Grinding dust must be kept out of a short dovetail slide that moves 19 mm either way in a film of oil, and each end of the slide needs a wiper, 60 a year in all. Measured from the middle of the dovetail's root, the fixed male way, of scraped iron, is 175 mm to each side there, rises 25 mm with 60° flanks that widen upward, and has a flat top. The slide's end face begins 3 mm above the root. The way is as long as the slide, and at mid-travel their ends are level. The wiper may reach 46 mm above the root, 212 mm to one side and 240 to the other; ahead of the end face there are 14 mm for the wiper, a 2 mm steel clamping plate of matching outline that stays clear of the way, and the screw heads.

The wiper has to touch a scraped iron way without scoring it, and oil must be able to soak through. Felt does both: it holds oil and catches dust in its face. The steel plate behind it keeps it from folding over.

It is a strip 428 mm wide and 41 mm high, cut out below to the outline of the dovetail, but 0.5 mm smaller on the top and on both flanks. So it presses on all three, where dust would otherwise creep in sideways. Cut to the exact outline, felt touches without pressing, and the first wear opens a gap that no setting closes: lowered onto the top, the strip leaves the flanks. The wiper can't keep the dust out alone, though. Since the way ends level with the slide at mid-travel, each felt stands off it for half of the travel, by up to 19 mm. The designer of the slide's base is asked to lengthen the way by 24 mm at each end, 19 for the travel and 5 for the felt. The designer of the apron on the slide's front, which runs up to the base, is asked to cut it out 25 mm deep to clear the way. Until both are done, dust gets in at the ends. Above the cut-out 19.5 mm of felt remain, enough for a row of five 5.5 mm holes for M5 screws, 11.5 mm above the rubbing edge.

At 5 mm thick, with 2 mm of plate and a low screw head, it takes just under 10 of the 14 mm ahead of the slide.

The shape is flat and the number small, so it is cut by laser from sheet felt, without a die.

The part in CadQuery (millimetres):

```python
"""Slide wiper, in the machine's coordinates: the middle of the dovetail's root is at y = 1250, z = 890."""

from math import radians, tan
import cadquery as cq

DOVETAIL_ANGLE = 60
CROSS_Z = (893, 1000)
CROSS_WAY_Y, CROSS_WAY_Z = (1075, 1425), (890, 915)
CROSS_WIPER_Y = (1040, 1468)
CROSS_WIPER_TOP = 934
FELT_T = 5
FELT_SQUEEZE = 0.5  # the cut-out is so much smaller than the way, on its top and both flanks
CLEARANCE = {4: 4.5, 5: 5.5, 6: 6.6, 8: 9, 10: 11, 12: 13.5, 16: 17.5}


def mid(span):
    return (span[0] + span[1]) / 2


def flank(rise):
    return rise / tan(radians(DOVETAIL_ANGLE))


def dovetail(root, z):
    """The section of a dovetail that widens upward from its root."""
    out = flank(z[1] - z[0])
    return [(root[1], z[0]), (root[1] + out, z[1]), (root[0] - out, z[1]), (root[0], z[0])]


CROSS_WIPER_HOLES = [(y, 926) for y in (1065, 1165, 1255, 1345, 1445)]


def cross_wiper(thick):
    """A strip across the wheel slide's end, which follows the top and the flanks of the dovetail."""
    height = (CROSS_Z[0], CROSS_WIPER_TOP)
    strip = (
        cq.Workplane("YZ")
        .center(mid(CROSS_WIPER_Y), mid(height))
        .rect(CROSS_WIPER_Y[1] - CROSS_WIPER_Y[0], height[1] - height[0])
        .extrude(thick)
        .edges("|X")
        .fillet(3)
    )
    way = cq.Workplane("YZ").polyline(dovetail(CROSS_WAY_Y, CROSS_WAY_Z)).close().offset2D(-FELT_SQUEEZE).extrude(thick)
    holes = cq.Workplane("YZ").pushPoints(CROSS_WIPER_HOLES).circle(CLEARANCE[5] / 2).extrude(thick)
    return strip.cut(way).cut(holes)


result = cross_wiper(FELT_T)
```
